Rain and hose spray must stay out of a patrol robot's battery bay, which opens through the flat rear wall of its steel body. This part seals the hatch to that wall. The opening is 204 × 103 mm with 2 mm corners. The hatch's flat face is 258 × 120 mm, on the same centre. Four M5 screws, at ±118 mm across and ±35 mm up from that centre, pull the hatch against spacers 9 mm in diameter and 2 mm thick. The hatch comes off at every battery exchange, and the seal should stay on it. 150 a year.

The screws stop at a 2 mm gap, so the seal must be soft enough to close fully before they do. Closed-cell sponge, 3 mm thick, is squeezed by a third; it follows small waves in painted sheet and doesn't soak up water. Solid rubber would need far more force and could bow the hatch between its screws.

The outline fills the hatch's flat face, 258 × 120 mm, and the inside matches the opening. That leaves 8.5 mm of sponge above and below, and 27 mm at the sides, where the screws are. Their 9 mm holes fit round the spacers. Between each hole and the opening 11.5 mm of sponge remains, so water in a hole still has the seal between it and the opening. But each screw also passes through the wall into an open nut, and water could creep in along its thread, where this seal can't stop it. Each screw needs a sealing washer under its head.

It is cut in one piece from sheet, without corner joints. A cutting die isn't worth buying for 150 a year. Glue holds it to the hatch.

The model, in CadQuery:

```python
"""Hatch gasket, seen from behind the robot: x to the right, y up from the floor, z out from the wall. The hatch's centre is at y = 298.5."""

import cadquery as cq

GASKET_FREE = 3
GASKET_STOP = (5.3, 9)
HATCH_W = 204
HATCH_H = 103
HATCH_Z = 298.5
HATCH_LAP = (27, 12.5)
HATCH_T = 2
HATCH_SCREWS = [(y, HATCH_Z + z) for y in (-118, 118) for z in (-35, 35)]
HATCH_HALF = HATCH_W / 2 + HATCH_LAP[0]
HATCH_EDGES = [HATCH_Z + s * (HATCH_H / 2 + HATCH_LAP[1]) for s in (1, -1)]

opening = (
    cq.Workplane("XY", origin=(0, HATCH_Z, 0))
    .rect(HATCH_W, HATCH_H)
    .extrude(GASKET_FREE)
    .edges("|Z")
    .fillet(2)
)

result = (
    cq.Workplane("XY", origin=(0, HATCH_Z, 0))
    .rect(2 * HATCH_HALF, HATCH_EDGES[0] - HATCH_EDGES[1] - 4 * HATCH_T)
    .extrude(GASKET_FREE)
    .edges("|Z")
    .fillet(3)
    .cut(opening)
    .faces(">Z")
    .workplane(origin=(0, 0, GASKET_FREE))
    .pushPoints(HATCH_SCREWS)
    .hole(GASKET_STOP[1])
)
```
